- Upright in the welded frame of a 265 kg tracked mowing robot. Four per machine, 600 a year.
- Stands on a 40 mm square cross tube whose top face is 182 mm above the ground, and carries a 40 mm square lengthwise rail whose underside is at 325 mm.
- Both neighbours are steel; their outer faces are flush, 442 mm from the machine's centre line.
- A steel mounting pad for the track frame lies on that outer plane and covers the lowest 38 mm of the leg.
- Static load: 1,900 N upward at the track's middle, 120 mm outboard of the leg's axis. Shocks may treble it.
- Outdoors, wet; the frame is painted after it is joined.

The gap between the two tubes is 325 − 182 = 143 mm, and that is the leg's length. I use the same 40 mm square section as its neighbours, so all outer faces line up and the pad lies flat across the joint.

If the leg alone had to take the track's moment, that would be 1,900 N × 0.12 m = 228 N m. A 3 mm wall gives a section modulus of about 4,800 mm³, so the stress is about 50 MPa, and 150 MPa in a shock. S235 carries that.

It is sawn square at both ends and welded all round. The beads on the outer faces are ground flush before the pad goes on, or they would hold it off. Welding all round would shut air inside, which swells in the heat and blows through the last of the bead, so the wall towards the machine's middle has a 5 mm vent 20 mm above the foot; in the outer wall the pad would cover it. Left open, the vent would let in water, which would stand about 17 mm deep on bare steel. So it is closed with a dab of polyurethane sealant once the frame is painted and the leg is dry inside. The model shows the vent open, as the welder needs it.

The model, in build123d:

```python
"""Leg. z runs up from its foot, 182 mm above the ground; x points out of the machine, so the vent faces the middle."""

from build123d import *

X, Y, Z = Vector(1, 0, 0), Vector(0, 1, 0), Vector(0, 0, 1)
HANGING = (Align.CENTER, Align.CENTER, Align.MAX)
CARCASS = 19
LUG_H = 15
WHEEL_R = 128
AXLE_Z = WHEEL_R + CARCASS + LUG_H
TUBE = (40, 3, 5)
RAIL_Z = 345
VENT = 5  # for welding; closed with sealant once the frame is painted and the leg is dry inside


def put(origin, z=Z, x=None):
    """A place whose z and x axes point as given."""
    return Location(Plane(origin, x_dir=x or (Y if abs(z.X) > 0.99 else X), z_dir=z))


def square_tube(section, start, end):
    size, wall, radius = section
    with BuildSketch(Plane.XY.offset(start)) as outline:
        RectangleRounded(size, size, radius)
        RectangleRounded(size - 2 * wall, size - 2 * wall, radius - wall, mode=Mode.SUBTRACT)
    extrude(outline.sketch, end - start)


def tube_holes(section, side, d, spots, through=False):
    with Locations(*[put(side * section[0] / 2 + Z * z, side) for z in spots]):
        Cylinder(d / 2, section[0] if through else section[1] + 3, align=HANGING, mode=Mode.SUBTRACT)


LEG_L = RAIL_Z - AXLE_Z - TUBE[0]

with BuildPart() as leg:
    square_tube(TUBE, 0, LEG_L)
    tube_holes(TUBE, -X, VENT, [TUBE[0] / 2])

result = leg.part
```
